A bevel pinion (module 2, 34 teeth) is bolted to a reducer's output face and drives a ring gear with 39 teeth, at right angles to it. Castings and gears vary by some tenths of a millimetre, so the play between the teeth must be set on each robot. We want 0.06 mm. The nominal gap between the reducer's face and the pinion's hub is about 0.5 mm, and your part fills it.

From the common axis: the reducer has a 16 mm spigot that passes through into the hub. The hub's back is 55 mm across, with a small chamfer, and just beyond it sits a bearing that must not be touched. Eight M5 screws on a 27 mm circle, the first at 22.5°, clamp the joint. It carries 35 N m at peak, in both directions. There is grease about. 300 robots a year, one in each.

Moving the pinion 0.1 mm along its axis changes the play by about 2 × 0.1 × tan 20° × sin 41° = 0.05 mm. The wanted play is 0.06 mm, so the thickness has to be picked to a few hundredths. I cut the same outline from sheets of several thicknesses, with 0.46 mm as the nominal one, and the fitter takes the one that gives the right play.

The outside is 53 mm, 1 mm inside the hub's edge, so the shim can't reach the bearing. The 16.5 mm bore passes the spigot, and eight 5.5 mm holes pass the screws.

Friction carries the torque. Eight screws at 7 kN each, with a friction of 0.1, as the faces are oily, hold 8 × 7 × 0.1 × 13.5 = 76 N m, twice the peak. DC01 sheet is even in thickness and doesn't creep under the screws, as plastic would. It is laser cut, tumbled, since a burr would spoil the setting, and oiled.

CAD program (CadQuery, mm):

```python
"""Mesh shim."""

import cadquery as cq

SHIM = 0.46
CLEARANCE = {3: 3.4, 4: 4.5, 5: 5.5, 6: 6.6, 8: 9, 10: 11, 12: 13.5, 16: 17.5}
FLAT_SPIGOT = (16, 3)
FLAT_PCD = 27
FORK_BEARING = (55, 72, 9)


def shim_blank():
    """Picked from sheets of several thicknesses, to set the backlash of the bevel gears"""
    return (
        cq.Workplane("XY")
        .circle(FORK_BEARING[0] / 2 - 1)
        .circle((FLAT_SPIGOT[0] + 0.5) / 2)
        .polarArray(FLAT_PCD / 2, 22.5, 360, 8)
        .circle(CLEARANCE[5] / 2)
    )


result = shim_blank().extrude(SHIM)
```
